- Holds a 56 mm supply hose above a robot's forearm, so that it swings clear on its way to the gripper.
- Datum: the centre of a milled pad on top of the forearm, about 220 x 72 mm, long side forward. It has M10 threads 35 mm ahead of and 75 mm behind the datum, 18 mm to each side.
- Hose clamps: two, each held by two M8 screws 78 mm apart across the arm. One sits 100 mm ahead of the datum, the other about 640 mm ahead and 50 mm above the pad.
- In between stands a cable box, 180 to 310 mm ahead. Its roof is 0.4 mm above the pad's level, with edges rounded to 4 mm, and screw heads on its centre line reach 4.4 mm, starting 251 mm ahead.
- The hose pulls with up to 150 N in any direction at the far clamp.
- One per robot, 400 a year.

This is a cantilever of about 600 mm beyond its front screws. One strip of 10 mm S355 does it, laser-cut and bent once. The thickness also gives the M8 clamp screws a full thread without nuts.

A flat strip would strike the screw heads on the box. A knee 170 mm ahead lifts the arm by 5°: it clears the first head by about 2.6 mm and brings the far clamp to its height. At the box's rear edge the gap is only about 0.7 mm, which I accept: both pieces are fixed to the forearm, and a downward pull of 150 N bends the strip there by only about 0.2 mm.

At the front screw row 150 N make 90 Nm. With two 11 mm holes in 100 mm of width, that is 70 MPa. Farther out the strip narrows to 44 mm to save weight, and the stress there is 63 MPa. The end widens to 100 mm again for the clamp.

Its corners are rounded, as a hose moves beside them.

The model, in build123d:

```python
"""Outrigger."""

from dataclasses import dataclass
from build123d import *

X, Y, Z = Vector(1, 0, 0), Vector(0, 1, 0), Vector(0, 0, 1)
PITCH = {3: 0.5, 4: 0.7, 5: 0.8, 6: 1, 8: 1.25, 10: 1.5, 12: 1.75, 16: 2, 20: 2.5, 24: 3}
CLEARANCE = {3: 3.4, 4: 4.5, 5: 5.5, 6: 6.6, 8: 9, 10: 11, 12: 13.5, 16: 17.5, 20: 22, 24: 26}


def facing(normal, x=0, y=0, z=0):
    """The plane through a point that looks along one of the axes."""
    return Plane((x, y, z), x_dir=Y if normal.X else X, z_dir=normal)


def corners(u, v, about=(0, 0)):
    return tuple((about[0] + a * u, about[1] + b * v) for a, b in ((1, 1), (-1, 1), (-1, -1), (1, -1)))


@dataclass(frozen=True, eq=False)
class Holes:
    """Like holes, drilled into the face `plane`; tapped to `depth` if they have a pitch."""
    plane: Plane
    points: tuple
    d: float
    depth: float
    pitch: float = 0
    through: bool = False
    counterbore: tuple = ()  # diameter, depth

    def places(self, lift=0.0):
        return [self.plane.location * Pos(u, v, lift) for u, v in self.points]


def tapped(plane, points, size, depth, pitch=None, through=False):
    return Holes(plane, tuple(points), size, depth, pitch or PITCH[size], through)


@dataclass(frozen=True, eq=False)
class Pad:
    """A machined face, round (d,) or oblong (length, width): what stands over it to `height` is milled off. The size may reach past the casting."""
    plane: Plane
    size: tuple
    height: float


CLAMP_SCREWS = ((0, 39), (0, -39))
OUTRIGGER_PAD = Pad(facing(Z, 100, 0, 180), (250, 100), 10)
OUTRIGGER_HOLES = tapped(OUTRIGGER_PAD.plane, corners(55, 18, (-20, 0)), 10, 18)
ARM_THICK = 10
OUTRIGGER_KNEE, OUTRIGGER_RISE, OUTRIGGER_REACH, OUTRIGGER_BACK, OUTRIGGER_BEND_R = 170, 5, 490, -95, 20
OUTRIGGER_CLAMP_X = 100


def outline(points, plane=Plane.XY):
    """A sketch through corners (u, v), or (u, v, radius) where they are rounded."""
    with BuildSketch() as sketch:
        with BuildLine():
            Polyline([p[:2] for p in points], close=True)
        make_face()
        for u, v, radius in (p for p in points if len(p) > 2):
            fillet(sketch.vertices().sort_by_distance((u, v, 0))[0], radius)
    return plane.location * sketch.sketch.face()


def prism(points, plane, height):
    return Solid.extrude(outline(points, plane), plane.z_dir * height)


def pierce(points, d):
    with Locations(*points):
        Hole(d / 2)


def shifted(points, by):
    return [(u + by[0], v + by[1]) for u, v in points]


OUTRIGGER_SLOPE = Pos(OUTRIGGER_KNEE, 0, OUTRIGGER_BEND_R + ARM_THICK) * Rot(0, -OUTRIGGER_RISE, 0) * Pos(0, 0, -OUTRIGGER_BEND_R - ARM_THICK)
OUTRIGGER_ROOT = [(OUTRIGGER_KNEE, 50), (OUTRIGGER_BACK, 50, 12), (OUTRIGGER_BACK, -50, 12), (OUTRIGGER_KNEE, -50)]
OUTRIGGER_SIDE = [(0, 50), (50, 50, 30), (160, 22, 60), (OUTRIGGER_REACH - 90, 22, 30), (OUTRIGGER_REACH - 50, 50, 10), (OUTRIGGER_REACH, 50, 10)]
OUTRIGGER_ARM = [(p[0], -p[1], *p[2:]) for p in OUTRIGGER_SIDE] + OUTRIGGER_SIDE[::-1]

with BuildPart() as part:
    extrude(outline(OUTRIGGER_ROOT), ARM_THICK, dir=Z)
    revolve(part.faces().sort_by(Axis.X)[-1], Axis((OUTRIGGER_KNEE, 0, OUTRIGGER_BEND_R + ARM_THICK), -Y), OUTRIGGER_RISE)
    add(OUTRIGGER_SLOPE * prism(OUTRIGGER_ARM, Plane.XY, ARM_THICK))
    pierce(OUTRIGGER_HOLES.points, CLEARANCE[10])
    pierce(shifted(CLAMP_SCREWS, (OUTRIGGER_CLAMP_X, 0)), 8)
    pierce([OUTRIGGER_SLOPE * Pos(OUTRIGGER_REACH - 22, v) for _, v in CLAMP_SCREWS], 8)

result = part.part
```
